This is the sliding tip of a vacuum nozzle for small electronic parts: 2 x 1.25 mm and up, to 0.5 g, lifted at 50 m/s² with 80 kPa of vacuum. Heights are above the tip's mouth, with the tip fully out.

The tip slides in a hardened bore of 3.00 mm that runs from 8 to 18. A coil spring, 2.0 inside and 2.6 outside, presses on its upper end at 15, with 1.2 N out and 2.5 N in. A 1 mm cross pin, a coiled spring pin 1.04 across, sits in the nozzle's body at 11.5, its axis 1.52 off centre. It has to keep the tip from turning and limit its travel to 2 mm. A ring magnet sits at 16, and the parts have nickel ends that must let go. Parts already placed, up to 3 mm high, may be 1 mm away. Quantity: 1,800 a year.

Nickel-ended parts near a magnet call for a tip that does not carry its field, so I use 303 stainless, which also turns well. It is turned and drilled from bar, then milled once and passivated.

The guide is 2.95 in diameter, 0.05 under its bore. A 1.2 mm hole runs right through: it holds π/4 × 1.2² × 0.08 = 0.09 N. A 1.25 mm part covers it by only 0.025 mm a side, so picking the smallest parts is to be tested. Half a gram at 50 m/s² needs 0.03 N. The nose is 2.4 in diameter for 4 mm, so it clears its neighbours.

One milled flat does both jobs of the pin. It lies 1.0 mm off the axis, where the pin rests on it and stops the tip turning. It is 3.04 long, the pin plus 2 mm, so its ends are the stops. The wall under it is 0.4 mm, the thinnest place.

The part in CadQuery (millimetres):

```python
"""Nozzle."""

import cadquery as cq

TIP_GIVE = 2
TIP_L = 15
TIP_D = 2.95
TIP_FLAT = 1
TIP_PIN_Z = 11.5

TIP_FLAT_ZS = (TIP_PIN_Z - 0.52 - TIP_GIVE, TIP_PIN_Z + 0.52)


def nozzle_tip(*mouth):
    """Slides in the nozzle's body; the pin that lies on its flat turns it and ends its stroke. It is not magnetic, and so lets go of the chip."""
    z0, z1 = TIP_FLAT_ZS
    flat = (
        cq.Workplane("XY")
        .box(4, 2 - TIP_FLAT, z1 - z0, centered=False)
        .translate((-2, -2, z0))
    )
    return (
        cq.Workplane("XZ")
        .polyline([*mouth, (TIP_D / 2, 5), (TIP_D / 2, TIP_L), (0.6, TIP_L)])
        .close()
        .revolve(360, (0, 0), (0, 1))
        .cut(flat)
    )


def make_nozzle():  # 0.09 N at 80 kPa: chips and small packages
    return nozzle_tip((0.6, 0), (1.2, 0), (1.2, 4))


result = make_nozzle()
```
